- Links the roll joint of a robot arm to its wrist. Two a year.
- Datum: the wrist's axis, x forward, z across from the mid-plane.
- Rear: a turning reducer face at x = −190, with a 50 mm pilot and six M4 on a 30 mm circle. These are tightened from the front. A 14 mm cable tube passes its middle.
- Wrist reducer: body 62, flange 80 seated at z = −45.5, eight M3 on 72.
- Motor: 40 mm square, pilot 30, four M4 on 46, flange at z = −50. It lies 120 behind the wrist and moves 1.5 each way for belt tension.
- A separate bearing cheek bolts on at z = 37.
- A belt cover lies on z = −56, with four M3 at x = −160, y = ±22 and x = −56, y = ±34.
- A conduit clip sits on a flat at y = 49, about x = −115 and z = 6, with two M4 42 apart along z.
- A 4 mm pin sets the roll joint's zero. It enters a notch in the rear rim, on the +y side.
- The wrist, 70 mm wide, swings 120° each way. Its corners sweep a radius of 79.
- Static bending at the rear: 30 N·m, doubled by jolts.
- Outdoors.

This link must be stiff, hollow for a motor and leads, and open as a fork in front. Milling it from block would remove most of the metal. I cast it in A356 in sand, round one core that forms both the room and the fork, and mill only the seats.

One side of the fork is cast on and takes the reducer. The other is left open at z = 37, so that motor and wrist go in from there before the cheek closes it. Four M4 threads and two 4 mm dowel holes locate the cheek.

The rear web is 12 mm thick behind the 50 mm pilot, and 10 mm under the heads of its six screws. A 40 mm hole in the fork's root lets a key reach all six screws. A rubber-covered cap, 40 × 7, is then pressed in to keep the rain out. The conduit clip's two threads run through the 9 mm side wall into the room, so thread locker must seal its screws.

The web's raw cast face is not true enough for the heads of the six screws. So the core leaves 2 mm more on that face, and at each screw the web is spot-faced back to 10 mm, 8 mm wide, with a piloted counterbore on a 130 mm shank through the 40 mm hole. The root slopes back from x = −55 to −76, which clears the wrist's corners at full swing.

The motor's wall is 6 mm thick at its screws, with slots along the belt.

In a sharp inside corner a casting can tear as it cools and later crack. So the core has a 3 mm radius round the floors of the room and the fork, and at the rear web. The wrist turns 2 mm above the fork's floor, where the radius stands only 0.2 mm out from the root, and clears it. A note on the drawing asks for the same radius where bosses and pads meet the room.

The room's roof is 6 mm thick beneath the cheek's rear edge. Level with the cheek's seat, it would be milled away and leave a 2 mm slot there for the rain.

The model, in CadQuery:

```python
"""Forearm."""

import math
import cadquery as cq

SIDES = (1, -1)
PITCH = {3: 0.5, 4: 0.7}  # metric coarse threads
CLEAR = {4: 4.5}  # their clearance holes
LEAD_IN = 0.5
FOREARM = 330
STOCK, DRAFT, PILOT = 2, 1.2, 1.5  # machining stock on castings, their draft, and the depth of the recesses that centre them
WEB = 10
WRIST_HALF = 35
WRIST_GAP = 37
FORE_OUT = 56
FORE_MOTOR_Z = -50
NECK_X = 140
NECK_D = 118
FORE_SPLIT_X = -174
FORE_SIDE = [(-152, -32, 20), (0, 0, 46), (-152, 32, 20)]
FORE_ROOM = [(-154, -28, 12), (-96, -26, 14), (-76, 0, 14), (-96, 26, 14), (-154, 28, 12)]
FORK_ROOT = -55
FORE_FORK = [(-70, -48, 6), (54, -48, 6), (54, 48, 6), (-70, 48, 6), (FORK_ROOT - 6, 14, -6), (FORK_ROOT - 6, -14, -6)]  # a negative radius is hollow
CORE_R = 3  # rounds the core's edges, so that the casting doesn't tear there; a note on the drawing asks for it at bosses and pads too
FORE_BOLTS = [(x, y * s) for x, y in ((-156, 38), (-92, 36)) for s in SIDES]
FORE_DOWELS = [(-124, -44), (-124, 44)]
FORE_COVER_SCREWS = [(x, y * s) for x, y in ((-160, 22), (-56, 34)) for s in SIDES]
FORK_WAY = 40
ZERO_PIN = 4
CLIP_SCREWS = (-21, 21)
FORE_CLIP = (-115, 49, 6)

# the wrist's reducer, and the output of the one before it
REDUCER_OD, REDUCER_BODY, REDUCER_PCD, REDUCER_SCREWS, REDUCER_M = 80, 62, 72, 8, 3
REDUCER_OUT, OUT_D, OUT_PCD, OUT_SCREWS, OUT_M = 12, 50, 30, 6, 4
GUARD = 14
SERVO_PILOT, SERVO_PCD, SERVO_M = 30, 46, 4
BELT_PITCH, BELT_TEETH, PULLEY_TEETH = 3, 120, 40  # HTD belt
MOTOR_TURN = 45  # the motor's turn, by which a key passes the belt to all four screws


def polar(r, degrees, centre=(0, 0)):
    return centre[0] + r * math.cos(math.radians(degrees)), centre[1] + r * math.sin(math.radians(degrees))


def circle_of(pcd, count, first=0, centre=(0, 0)):
    return [polar(pcd / 2, first + 360 * k / count, centre) for k in range(count)]


def outline(spots, inset=0.0, z=0.0):
    """The wire around round corners (x, y, radius) that are joined by their tangents."""
    spots = [((x, y), r - inset) for x, y, r in spots]
    normals = []
    for (a, ra), (b, rb) in zip(spots, spots[1:] + spots[:1]):
        heading = math.atan2(b[1] - a[1], b[0] - a[0])
        normals.append(math.degrees(heading - math.acos((ra - rb) / math.dist(a, b))))
    path = cq.Workplane("XY", origin=(0, 0, z)).moveTo(*polar(spots[0][1], normals[-1], spots[0][0]))
    for k, (centre, r) in enumerate(spots):
        before, after = normals[k - 1], normals[k]
        sweep = (after - before) % 360 if r > 0 else -((before - after) % 360)
        next_centre, next_r = spots[(k + 1) % len(spots)]
        path = path.threePointArc(polar(r, before + sweep / 2, centre), polar(r, after, centre))
        path = path.lineTo(*polar(next_r, after, next_centre))
    return path.close()


def slab(spots, z, inset=0.0):
    """An outline raised from XY to z with draft."""
    lean = abs(z) * math.tan(math.radians(DRAFT))
    wires = [outline(spots, inset).val(), outline(spots, inset + lean, z).val()]
    return cq.Workplane(obj=cq.Solid.makeLoft(wires, True))


def spun(workplane, points):
    """The solids that a section of (radius, z) sweeps about the normal at each spot of a workplane."""
    solid = cq.Workplane("XZ").polyline(points).close().revolve(360, (0, 0, 0), (0, 1, 0)).val()
    return workplane.eachpoint(lambda spot: solid.moved(spot), True)


def drilled(workplane, d, depth, core, past):
    """Holes whose core, of that radius, is drilled past their depth."""
    end = -depth - past
    tip = core * math.tan(math.radians(20))
    return spun(workplane, [(0, end - tip), (core, end), (core, -depth), (d / 2, -depth), (d / 2, 0), (0, 0)])


def tapped(workplane, m, depth):
    return drilled(workplane, m, depth, (m - PITCH[m]) / 2, 3 * PITCH[m])


def reamed(workplane, d, depth):
    return drilled(workplane, d, depth, d / 2 - 0.1, 1.5)


def seat(workplane, d, depth):
    """A bore that centres something: finished, with a lead-in."""
    r = d / 2
    return spun(workplane, [(0, -depth), (r, -depth), (r, -LEAD_IN), (r + LEAD_IN, 0), (0, 0)])


WRIST_OUT = PILOT - WRIST_HALF
FORE_SEAT = WRIST_OUT - REDUCER_OUT
FORE_BACK = NECK_X - FOREARM
FORE_END = FORE_BACK - PILOT
WRIST_MOTOR = (-BELT_PITCH * (BELT_TEETH - PULLEY_TEETH) / 2, 0)
SERVO_SPOTS = circle_of(SERVO_PCD, 4, 45 + MOTOR_TURN, WRIST_MOTOR)
FLANGE_SPOTS = circle_of(REDUCER_PCD, REDUCER_SCREWS, 180 / REDUCER_SCREWS)
OUTPUT_SPOTS = circle_of(OUT_PCD, OUT_SCREWS, 180 / OUT_SCREWS)


def forearm_outside():
    neck = (
        cq.Workplane("XY")
        .polyline([
            (FORE_END, 0),
            (FORE_END, NECK_D / 2),
            (FORE_SPLIT_X - 4, NECK_D / 2),
            (FORE_SPLIT_X + 8, NECK_D / 2 - 4),
            (FORE_SPLIT_X + 30, NECK_D / 2 - 16),
            (FORE_SPLIT_X + 30, 0),
        ])
        .close()
        .revolve(360, (0, 0, 0), (1, 0, 0))
    )
    return (
        slab(FORE_SIDE, -FORE_OUT - STOCK, inset=-0.8)
        .faces("<Z").edges().fillet(5)
        .union(slab(FORE_SIDE, WRIST_GAP + STOCK, inset=-0.8))
        .union(neck)
    )


def forearm_room():
    top, floor = NECK_D / 2 + 1, FORE_MOTOR_Z - 1
    room = outline(FORE_ROOM, z=floor).extrude(top - floor).faces("<Z").edges().fillet(CORE_R)

    # its rear end, under a roof, leaves stock on the web
    rear = (
        cq.Workplane("XY", origin=(FORE_BACK + WEB + STOCK + 20, 0, -34))
        .rect(40, 76)
        .extrude(WRIST_GAP - 6 + 34)
        .edges("|Z").fillet(12)
        .faces("<Z or >Z").edges().fillet(CORE_R)
    )

    # four pads for the motor's flange
    pad_r, pad_h = 3 * SERVO_M / 2, STOCK + 1
    foot = pad_r + pad_h * math.tan(math.radians(2))
    pads = spun(
        cq.Workplane("XY", origin=(0, 0, floor)).pushPoints(SERVO_SPOTS),
        [(0, 0), (foot, 0), (pad_r, pad_h), (0, pad_h)],
    )

    bosses = cq.Workplane("XY", origin=(0, 0, 20)).pushPoints(FORE_BOLTS + FORE_DOWELS).circle(6).extrude(NECK_D / 2 + 2 - 20)
    cover_bosses = cq.Workplane("XY", origin=(0, 0, -FORE_OUT)).pushPoints(FORE_COVER_SCREWS[:2]).circle(7).extrude(FORE_OUT - 40)
    fork = outline(FORE_FORK, z=-WRIST_GAP).extrude(top + WRIST_GAP).faces("<Z").edges().fillet(CORE_R)
    bore = cq.Workplane("XY").circle((REDUCER_BODY - 8) / 2).extrude(-FORE_OUT - STOCK - 1)
    return room.union(rear).cut(pads).cut(bosses).cut(cover_bosses).union(fork).union(bore)


def make_forearm():
    part = forearm_outside().cut(forearm_room())

    # the cover's face and its screws
    part = part.cut(cq.Workplane("XY", origin=(FORE_SPLIT_X + 130, 0, -FORE_OUT)).rect(260, 160).extrude(-6))
    cover = cq.Workplane("YX", origin=(0, 0, -FORE_OUT))
    part = part.cut(tapped(cover.pushPoints([(y, x) for x, y in FORE_COVER_SCREWS]), 3, 9))

    # the split face
    part = part.cut(
        cq.Workplane("XY", origin=(FORE_SPLIT_X + 70, 0, WRIST_GAP)).rect(140, 160).extrude(NECK_D / 2 - WRIST_GAP + 3)
    )

    # the wrist's reducer
    flange = cq.Workplane("XY", origin=(0, 0, FORE_SEAT))
    part = part.cut(flange.circle(REDUCER_OD / 2 + 1).extrude(-WRIST_GAP - FORE_SEAT + STOCK + 1))
    part = part.cut(seat(cq.Workplane("XY", origin=(0, 0, FORE_SEAT)), REDUCER_BODY + 0.04, FORE_OUT + FORE_SEAT + 1))
    part = part.cut(
        tapped(cq.Workplane("XY", origin=(0, 0, FORE_SEAT)).pushPoints(FLANGE_SPOTS), REDUCER_M, 7)
    )

    # spot faces on the motor's pads, and slots along the belt for its pilot and screws
    part = part.cut(
        cq.Workplane("XY", origin=(0, 0, FORE_MOTOR_Z)).pushPoints(SERVO_SPOTS).circle((3 * SERVO_M + 3) / 2).extrude(2 * STOCK + 1)
    )
    wall = FORE_MOTOR_Z + FORE_OUT + 1
    for spots, d in (([WRIST_MOTOR], SERVO_PILOT + 0.1), (SERVO_SPOTS, CLEAR[SERVO_M] + 0.5)):
        part = part.cut(
            cq.Workplane("XY", origin=(0, 0, -FORE_OUT - 3)).pushPoints(spots).slot2D(d + 3, d).extrude(wall + 3)
        )

    # bolts and dowels in the split face
    part = part.cut(tapped(cq.Workplane("XY", origin=(0, 0, WRIST_GAP)).pushPoints(FORE_BOLTS), 4, 10))
    part = part.cut(reamed(cq.Workplane("XY", origin=(0, 0, WRIST_GAP)).pushPoints(FORE_DOWELS), 4, 7))

    # the rear end
    part = part.cut(seat(cq.Workplane("ZY", origin=(FORE_END, 0, 0)), OUT_D + 0.04, PILOT))
    part = part.cut(
        cq.Workplane("YZ", origin=(FORE_BACK, 0, 0)).circle((GUARD + 0.03) / 2).extrude(WEB + STOCK + 1)
    )
    part = part.cut(
        cq.Workplane("YZ", origin=(FORE_BACK, 0, 0)).pushPoints(OUTPUT_SPOTS).circle(CLEAR[OUT_M] / 2).extrude(WEB + STOCK + 1)
    )
    part = part.cut(
        cq.Workplane("YZ", origin=(FORE_BACK + WEB, 0, 0)).pushPoints(OUTPUT_SPOTS).circle(4).extrude(2 * STOCK + 1)
    )  # through the fork's root
    part = part.cut(
        cq.Workplane("YZ", origin=(FORE_END, NECK_D / 2 + 2, 0)).slot2D(ZERO_PIN + 6, ZERO_PIN).extrude(4)
    )
    part = part.cut(
        cq.Workplane("YZ", origin=(FORK_ROOT - 22, 0, 0)).circle(FORK_WAY / 2).extrude(22 + STOCK + 1)
    )

    # the clip's face and its screws
    part = part.cut(cq.Workplane("ZX", origin=FORE_CLIP).rect(66, 24).extrude(6).edges("|Y").fillet(6))
    part = part.cut(tapped(cq.Workplane("ZX", origin=FORE_CLIP).pushPoints([(k, 0) for k in CLIP_SCREWS]), 4, 12))
    return part


result = make_forearm()
```
